When a rotary actuator is swapped on its mounting plate, this part must bring it back to within 0.1 mm of centre, without adjustment. Taking the plate's top face as datum, it is held in a seat of 18 H7, 4 mm deep with a 0.5 mm chamfer, and enters a 22 H9 bore in the actuator's base, 3 mm deep, at whose end lies a ball bearing that it must not touch. Hoses run through the 12.7 mm hole below it and need the same width here; the place is dry, the part carries only locating forces, and 12,000 are needed a year.

Two diameters have to be true to each other and little else matters, so the ring is turned from free-cutting steel with both cut in one chucking, then blackened against rust.

The shank is 18.04 mm, which presses into the H7 seat with 0.02 to 0.04 mm of interference. It is 3.8 mm long, 0.2 short of the seat's floor, so the head's shoulder lands on the plate and fixes the height.

The head is 21.97 mm. In the widest H9 bore that leaves 0.08 mm of play, or 0.04 mm off centre. It stands 2.5 mm high and stops 0.5 mm below the bearing. A 0.5 mm chamfer leads it into the base, and the 12.7 mm bore continues the hose hole with its edges broken.

The model, in build123d:

```python
"""Centring ring. Its head stands on the plate, at z = 0."""

from build123d import *

EDGE = 0.5  # chamfer on outside edges and lead-ins
CENTRING_D = 22
PLATE_HOLE_D = 12.7
SHANK_D, SHANK_SEAT, SHANK_TIGHT, SHANK_END_GAP = 18, 4, 0.04, 0.2  # H7, for the centring ring, which is pressed in up to its head
PILOT_H, PILOT_PLAY = 2.5, 0.03  # the ring's head, in the body's centring bore and short of the lower bearing
MOUTH = 0.2  # chamfer at both ends of the bore


def turned(*points):
    """The half section through (radius, z) points, to be revolved about Z."""
    with BuildSketch(Plane.XZ) as section:
        Polygon(*points, align=None)
    return section.sketch


bore, stem, head, foot = PLATE_HOLE_D / 2, (SHANK_D + SHANK_TIGHT) / 2, (CENTRING_D - PILOT_PLAY) / 2, SHANK_END_GAP - SHANK_SEAT
with BuildPart() as ring:
    revolve(turned(
        (bore, foot + MOUTH), (bore + MOUTH, foot), (stem - EDGE, foot), (stem, foot + EDGE), (stem, 0), (head, 0),
        (head, PILOT_H - EDGE), (head - EDGE, PILOT_H), (bore + MOUTH, PILOT_H), (bore, PILOT_H - MOUTH)), Axis.Z)

result = ring.part
```
